In a servomotor's holding brake a steel disc, 39.6 mm across and 1.5 mm thick with twelve half-round notches of 3 mm diameter in its rim, needs a friction ring on both sides. Springs squeeze it with 174 N between two flat steel faces, which stand 4.4 mm apart with the disc midway, and it must hold 1.3 N m at standstill, dry. One face has a 30.5 mm hole, and three fixed posts stand round the ring with their inner sides 21.6 mm from the axis; the brake's air gap is only 0.2 mm, so thickness matters, and 30,000 are made a year.

Torque grows with radius, so the ring goes as far out as the posts allow. 42 mm outside leaves 0.6 mm to them. With a 35.2 mm bore the mean radius is 19.3 mm, and 2 x 0.3 x 174 x 0.0193 gives 2.0 N m at a friction of 0.3. The 1.3 N m is still held at 0.194. Pressure is 174 / 412 = 0.42 MPa.

A phenolic friction compound is hot-pressed round the disc's rim. It covers 2.2 mm of each side, closes round the edge and fills the twelve notches, so torque passes through keyed shapes and does not rely on adhesion.

Pressing alone would not hold the thickness that a 0.2 mm gap needs. Both faces are turned parallel afterwards to 4.4 mm overall, which leaves 1.45 mm on each side of the steel.

CAD program (CadQuery, mm):

```python
"""Brake lining. Moulded round the core's rim; z = 0 is the core's front face."""

import cadquery as cq

LINING = (35.2, 42, 4.4)  # bore, outside, over both faces: 1.3 N m at a friction of 0.19, 2 N m at 0.3
DISC = (39.6, 1.5)  # steel core: diameter, thickness
DISC_NOTCH_D = 3  # they key the lining
SPLINES = 12


def disc():
    notches = (
        cq.Workplane("XY")
        .polarArray(DISC[0] / 2, 0, 360, SPLINES)
        .circle(DISC_NOTCH_D / 2)
        .extrude(DISC[1])
    )
    return cq.Workplane("XY").circle(DISC[0] / 2).extrude(DISC[1]).cut(notches)


stock = 0

bore, outside, thickness = LINING
lining = (
    cq.Workplane("XY")
    .workplane(offset=DISC[1] / 2)
    .circle(outside / 2)
    .circle(bore / 2)
    .extrude(thickness / 2 + stock, both=True)
    .cut(disc())
)

result = lining
```
